An electrical enclosure behind a 3 mm cabinet skin has an opening 672 mm wide and 506 mm high, shut by two doors that meet at its middle, and this is the front one. From the opening's centre, its hinge axis is 365 mm to the right, seen from outside, and 7.5 mm off the skin, and the hinges need 7.5 mm to the door's edge. It is held by two quarter-turn locks with 22 mm bodies, whose cams reach 35 mm and lie 19 mm behind the door's outer face, and sealed by foam 18 mm thick that wants about 30% squeeze. Where the doors meet, a foam strip 4.5 mm thick on this door's free edge fills the slit, under a 30 mm wide steel strip that is welded to this door's face and laps over the other door. The hall is dusty, and four are needed a year.

A flat sheet would flex and leave the foam no depth, so the door is a shallow tray: 2 mm DC01, laser-cut, folded on four sides, with its corners welded shut against dust and then painted.

The tray is 15 mm deep. Inside, 13 mm is left for the foam, which would squeeze 18 mm foam by 28%. The skin's inner face is then 18 mm behind the door's face, so the cams turn 1 mm behind it. Once they are locked, though, the foam pushes the door out by that 1 mm, until the cams bear on the skin. By the locks 14 mm is then left, which would squeeze 18 mm foam by only 22%. A shallower tray wouldn't help, since the cams set that gap. The seal's designer is therefore asked for foam 20 mm thick, not 18 mm: that gives 6 / 20 = 30% by the locks, and 7 / 20 = 35% where the tray's edge rests on the skin.

It is 356 mm wide. From the hinge that ends 1.5 mm short of the middle, so two doors leave a 3 mm slit, which squeezes the 4.5 mm foam strip by 33%. It is 600 mm high and overlaps the opening above and below.

The two 22.5 mm lock holes are 40 mm from the free edge and 226 mm above and below the opening's centre. There the cams reach 226 + 35 = 261 mm, which is 8 mm behind the opening's edges at 253 mm.

CAD program (CadQuery, mm):

```python
"""Front enclosure door.

Its origin is the middle of its outer face, 15 mm above the opening's centre.
Seen from outside, x points right and y down; z points into the enclosure. The free edge is at -x.
"""

import math

import cadquery as cq

BOTH = (-1, 1)
BAY_Z = 520
BAY_T = 2
BAY_DOOR_W, BAY_DOOR_H, BAY_DOOR_D, BAY_DOOR_Z = 356, 600, 15, 535
LOCK_D = 22
LOCK_X = 138
LOCK_RISE = 226
CORNER_GAP = 0.2  # the corners of the enclosure and its doors are welded shut


def pan(length, width, depth, t):
    """A tray with four folded edges that lap at the corners; length and width inside, the floor's outer face at z = 0."""
    tray = cq.Workplane("XY").rect(length - 2 * t, width - 2 * t).extrude(t)
    k = math.sqrt(0.5)
    for angle, half, run in ((0, length / 2, width), (90, width / 2, length), (180, length / 2, width), (270, width / 2, length)):
        x = half - t
        bend = (
            cq.Workplane("XZ")
            .moveTo(x, 0)
            .threePointArc((x + 2 * t * k, 2 * t * (1 - k)), (x + 2 * t, 2 * t))
            .lineTo(x + t, 2 * t)
            .threePointArc((x + t * k, t * (2 - k)), (x, t))
            .close()
            .extrude(run / 2 - 2 * t, both=True)
        )
        tray = tray.union(bend.rotate((0, 0, 0), (0, 0, 1), angle))
    side_walls = (
        cq.Workplane("XY", origin=(0, 0, 2 * t))
        .pushPoints([(s * (length + t) / 2, 0) for s in BOTH])
        .rect(t, width - 2 * CORNER_GAP)
        .extrude(depth - 2 * t)
    )
    end_walls = (
        cq.Workplane("XY", origin=(0, 0, 2 * t))
        .pushPoints([(0, s * (width + t) / 2) for s in BOTH])
        .rect(length + t, t)
        .extrude(depth - 2 * t)
    )
    return tray.union(side_walls).union(end_walls)


side = -1

lock_holes = (
    cq.Workplane("XY")
    .pushPoints([(side * LOCK_X, BAY_DOOR_Z - BAY_Z + s * LOCK_RISE) for s in BOTH])
    .circle((LOCK_D + 0.5) / 2)
    .extrude(BAY_T)
)
door = pan(BAY_DOOR_W - 2 * BAY_T, BAY_DOOR_H - 2 * BAY_T, BAY_DOOR_D, BAY_T).cut(lock_holes)

result = door
```
